A servo motor stands beside the first axis of a robot arm and turns the hollow input shaft of its reducer. You are designing the large gear on that input shaft; the pinion will be cut to suit.

- Motor axis 165 mm from the input's axis; reduction 5:1. The pinion goes on a 32 mm shaft whose key stands 3 mm proud.
- The input shaft ends in a face of 180 mm diameter, with a spigot 135.95 mm in diameter and 12 mm high, and six M8 threads on a 158 mm circle.
- The oil-filled chamber is 402 mm wide, and its roof is 28 mm above that face.
- Peak torque at this gear 222 N m, about 790 rpm, reversing.
- Cables run through the middle, so it stays open.
- 12 a year.

Centre distance and ratio fix the pitch diameters at 275 and 55 mm. Module 2.5 then gives 110 and 22 teeth. Module 5 would leave the pinion 11 teeth, badly undercut, and too little metal over its keyway.

At peak the tooth force is 222 / 0.1375 = 1.6 kN. On a 22 mm face that means roughly 600 MPa of contact pressure, too much for soft steel over years of reversing. So it is 16MnCr5, turned from hollow bar, hobbed and case-hardened, with the bore ground afterwards because hardening moves it.

The 136 mm bore centres on the shaft's spigot. Six M8 screws hold the gear, their heads sunk 1 mm below the face. That keeps everything within 22 mm and leaves 6 mm to the roof.

The part in FreeCAD (millimetres):

```python
"""Centre gear."""

import math
import FreeCAD as App
import Part
from FreeCAD import Vector


def polar(radius, angle):
    return Vector(radius * math.cos(math.radians(angle)), radius * math.sin(math.radians(angle)), 0)


def ring(circle_d, count, first=None):
    """Points on a bolt circle; they straddle the x axis unless the first one's angle is given."""
    first = 180 / count if first is None else first
    return [polar(circle_d / 2, first + 360 * k / count) for k in range(count)]


CLEAR = {3: 3.4, 4: 4.5, 5: 5.5, 6: 6.6, 8: 9, 10: 11, 12: 13.5, 16: 17.5, 20: 22, 24: 26}  # ISO 273, medium
SINK_D = {5: 10, 6: 11, 8: 15, 10: 18, 12: 20, 16: 26, 24: 48}  # DIN 974
LEAD_IN = 0.8
J1_MODULE = 2.5
J1_GEAR_TEETH = 110
J1_GEAR_WIDTH = 22
J1_GEAR_BORE = 136
J1_GEAR_SCREWS = ring(158, 6)


def turn(profile):
    """Revolves corners (diameter, height) about the z axis."""
    points = [Vector(d / 2, 0, z) for d, z in profile]
    half = Part.Face(Part.makePolygon(points + points[:1]))
    return half.revolve(Vector(0, 0, 0), Vector(0, 0, 1), 360)


def drill(shape, z, points, d, depth):
    """Plain holes, down from height z."""
    for point in points:
        shape = shape.cut(Part.makeCylinder(d / 2, depth, point + Vector(0, 0, z - depth)))
    return shape


def counterbore(shape, z, points, m, depth):
    """Holes for cap screws whose heads lie 1 below the face."""
    shape = drill(shape, z, points, CLEAR[m], depth)
    return drill(shape, z, points, SINK_D[m], m + 1)


def seat(shape, d, depth):
    """A bore that centres something, with its lead-in, up from z = 0."""
    return shape.cut(turn([(0, 0), (d + 2 * LEAD_IN, 0), (d, LEAD_IN), (d, depth), (0, depth)]))


PRESSURE_ANGLE, BACKLASH = math.radians(20), 0.06  # backlash in modules


def spur(module, teeth, backlash):
    """The outline of an involute wheel, with a tooth on the x axis."""
    pitch_r = module * teeth / 2
    base, root, tip = pitch_r * math.cos(PRESSURE_ANGLE), pitch_r - 1.25 * module, pitch_r + module
    foot = root + module / 2  # outside the base circle, so the involute reaches the fillet

    def half(r):
        roll = math.acos(min(base / r, 1))
        return math.degrees((math.pi / 2 - backlash) / teeth + math.tan(PRESSURE_ANGLE) - PRESSURE_ANGLE - math.tan(roll) + roll)

    def on_fillet(middle, side, up, out):
        return polar(root + up * (foot - root), middle + side * (half(foot) + math.degrees(out * (foot - root) / root)))

    def fillet(middle, side):
        return Part.Arc(*[on_fillet(middle, side, *at) for at in ((1, 0), (0.3, 0.25), (0, 0.6))]).toShape()

    def flank(middle, side):
        return Part.Arc(*[polar(r, middle + side * half(r)) for r in (foot, pitch_r, tip)]).toShape()

    edges = []
    for middle in (360 * k / teeth for k in range(teeth)):
        edges += [fillet(middle, -1), flank(middle, -1)]
        edges.append(Part.Arc(*[polar(tip, middle + side * half(tip)) for side in (-1, 0, 1)]).toShape())
        edges += [flank(middle, 1), fillet(middle, 1)]
        edges.append(Part.LineSegment(on_fillet(middle, 1, 0, 0.6), on_fillet(middle + 360 / teeth, -1, 0, 0.6)).toShape())
    return Part.Face(Part.Wire(edges))


gear = spur(J1_MODULE, J1_GEAR_TEETH, BACKLASH).extrude(Vector(0, 0, J1_GEAR_WIDTH))
gear = seat(gear, J1_GEAR_BORE, J1_GEAR_WIDTH)
gear = counterbore(gear, J1_GEAR_WIDTH, J1_GEAR_SCREWS, 8, J1_GEAR_WIDTH)

result = gear
Part.show(result)
```
